Between an air cylinder's rod and a guided plunger sits a joint that must pass push and pull but no side load. Its rear face, the datum, clamps a sensing flag, and 10 mm of the rod's M10 x 1.25 thread projects forward from there.

The plunger ends in an upright slot, open at top and bottom, whose floor is 34.5 mm ahead of the datum. The slot is 7.1 mm long and 18 mm wide with 1.5 mm corner radii. Its mouth is 12.5 mm wide between lips 4.4 mm thick. The plunger can't turn, and the part must keep the flag roughly upright from it. At full stroke its front enters a 30 mm bore. It sees 804 N of push, 691 N of pull, and blows estimated at 4 kN when the end play closes. Yearly need: 300.

The joint has to be strong in its neck and free to move sideways. I turn it from C45 and mill two flats on the head.

The head is 6.5 mm thick, which leaves 0.6 mm of end play in the slot. Its front is crowned to R30 and its back falls away at 10°, so it rocks instead of bending the rod. The flats are 16 mm apart: they leave float to each side, hold the flag upright to about 6° and take a spanner.

The neck is 9 mm thick. A blow of 4 kN gives 4000 / 63.6 = 63 MPa there, and both its roots have 1.5 mm radii. The lips bear outside those radii for about 0.5 mm of float each way.

The body is 26 mm in diameter, 2 mm clear all round in the 30 mm bore. Its 21 mm length holds 12.5 mm of thread and the drill's point, and still leaves solid steel behind the neck.

The part in FreeCAD (millimetres):

```python
"""Coupling."""

import math
import FreeCAD as App
import Part
from FreeCAD import Vector

HOLE_EDGE = 0.5
COUPLING_D, COUPLING_L, COUPLING_EDGE = 26, 21, 0.5
TEE_HEAD, TEE_AF, TEE_NECK, TEE_NECK_D = 6.5, 16, 7, 9  # the head's flats keep the flag upright, and take a spanner
TEE_CROWN_R, TEE_BACK_ANGLE = 30, 10  # both faces of the head fall away, so that it rocks over 5 degrees each way
TEE_FLOAT = 1
TEE_ROOT_R = 1.5
TSLOT_MOUTH = TEE_NECK_D + TEE_ROOT_R + 2 * TEE_FLOAT
COUPLING_THREAD, COUPLING_DEPTH = 12.5, 16.5
ROD_M = 10
ROD_TAP_DRILL = 8.8
DRILL_POINT = 118


def turned(edges):
    """The solid of a closed profile in XY, turned about the x axis."""
    face = Part.Face(Part.Wire(edges))
    return face.revolve(Vector(0, 0, 0), Vector(1, 0, 0), 360)


def polyline(points):
    """The edges through the (x, radius) points."""
    return Part.makePolygon([Vector(x, y, 0) for x, y in points]).Edges


def point_length(d):
    return d / 2 / math.tan(math.radians(DRILL_POINT / 2))


def coupling_section():
    """From the crown's apex over head and neck to the face that bears on the flag. The head is TEE_HEAD thick where the slot's lips hold it."""
    r, neck, e, apex = COUPLING_D / 2, TEE_NECK_D / 2, COUPLING_EDGE, -COUPLING_L - TEE_NECK - TEE_HEAD
    crown = TEE_CROWN_R - math.sqrt(TEE_CROWN_R ** 2 - r ** 2)
    back = [(apex + TEE_HEAD + (TSLOT_MOUTH / 2 - y) * math.tan(math.radians(TEE_BACK_ANGLE)), y) for y in (r, neck)]
    return [(apex, 0), (apex + crown, r), *back, (-COUPLING_L, neck), (-COUPLING_L, r - e), (e - COUPLING_L, r), (-e, r), (0, r - e)]


def bore_section():
    """Half the section of the threaded blind hole from x = 0 toward -x, with its countersink and the drill's point."""
    thread, drill, sink = ROD_M / 2, ROD_TAP_DRILL / 2, HOLE_EDGE / 2
    return [
        (0, 0),
        (0, thread + sink),
        (-sink, thread),
        (-COUPLING_THREAD, thread),
        (-COUPLING_THREAD, drill),
        (-COUPLING_DEPTH, drill),
        (-COUPLING_DEPTH - point_length(ROD_TAP_DRILL), 0),
        (0, 0),
    ]


apex, *section = coupling_section()
half_angle = math.asin(COUPLING_D / 2 / TEE_CROWN_R) / 2
crown_middle = Vector(
    apex[0] + TEE_CROWN_R * (1 - math.cos(half_angle)),
    TEE_CROWN_R * math.sin(half_angle),
    0,
)
crown_arc = Part.Arc(Vector(*apex, 0), crown_middle, Vector(*section[0], 0)).toShape()
coupling = turned([crown_arc] + polyline([*section, (0, 0), apex]))

# both ends of the neck
neck_ends = [
    e for e in coupling.Edges
    if not e.Degenerated and isinstance(e.Curve, Part.Circle) and abs(e.Curve.Radius - TEE_NECK_D / 2) < 1e-6
]
coupling = coupling.makeFillet(TEE_ROOT_R, neck_ends)

for side in (-1, 1):
    y = side * (TEE_AF + COUPLING_D) / 2
    corner = Vector(apex[0] - TEE_HEAD, y - COUPLING_D / 2, -COUPLING_D / 2)
    coupling = coupling.cut(Part.makeBox(2 * TEE_HEAD, COUPLING_D, COUPLING_D, corner))

coupling = coupling.cut(turned(polyline(bore_section())))

result = coupling
Part.show(result)
```
